- Interrupts the slotted optical sensors of a linear axis to mark its home and its limits.
- Datum: carriage's middle along the travel, heights above the module's underside.
- Mounting face on the carriage's side: M3 threads at ±5.5 mm, height 69.5. The hood's notch there is at least 17.6 mm wide and ends at 73.5; the hood begins at 65.5.
- Sensor slots are 5 mm wide, from 1 mm inside the mounting face to 4 mm outside it, open at the top (height 62), floor at 53.
- When the carriage touches its end buffers, the limit sensor is 3 mm outward of its middle at one end and level with it at the other. Each must trip at least 8 mm earlier.
- Home and limit sensors are 23 mm apart; never cover both.
- 450 a year.

Both sensor rules fix the blade's length. To trip 8 mm before the buffer where the sensor lies 3 mm outward, the blade must reach 11 mm from the middle. At 22 mm in all it is also shorter than the 23 mm between home and limit, so it covers one at a time. At the other end it trips 11 mm early.

The notch allows less width, so the flag is a T on its head: a 17 mm tab up to height 73 and the wider blade below 64, under the hood.

The blade ends at height 55. It dips 7 mm into the slot and stays 2 mm off its floor. At 1 mm thick it lies flat on the mounting face and has 1 mm of air on the inner side and 3 mm on the outer.

It is laser cut from 304 sheet, with no bends, and stays opaque and free of rust without paint.

The model, in CadQuery:

```python
"""Sensor flag, drawn flat: x runs along the travel from the carriage's middle, y is the height above the module's underside."""

import cadquery as cq

CLEAR = {2: 2.4, 3: 3.4, 4: 4.5, 5: 5.5, 6: 6.6}
BODY_H = 64
CORNER = 1
PAD_OUT = 38.5
WING_Z = (65, 70)
NIPPLE_AT = (PAD_OUT, 5.5, sum(WING_Z) / 2)
FLAG_L, BLADE_L, FLAG_T, FLAG_Z, FLAG_SCREW_Y, FLAG_SCREW_Z = 17, 22, 1, (55, 73), NIPPLE_AT[1], 69.5


def about(width, middle=0):
    return middle - width / 2, middle + width / 2


ahead = 0

(front, rear), (left, right) = (-BLADE_L / 2 - ahead, BLADE_L / 2), about(FLAG_L)
outline = [(front, FLAG_Z[0]), (rear, FLAG_Z[0]), (rear, BODY_H), (right, BODY_H), (right, FLAG_Z[1]), (left, FLAG_Z[1]), (left, BODY_H), (front, BODY_H)]

result = (
    cq.Workplane("XY")
    .polyline(outline)
    .close()
    .extrude(FLAG_T)
    .edges("|Z")
    .fillet(CORNER)
    .faces(">Z")
    .workplane(origin=(0, 0, 0))
    .pushPoints([(x, FLAG_SCREW_Z) for x in (-FLAG_SCREW_Y, FLAG_SCREW_Y)])
    .hole(CLEAR[3])
)
```
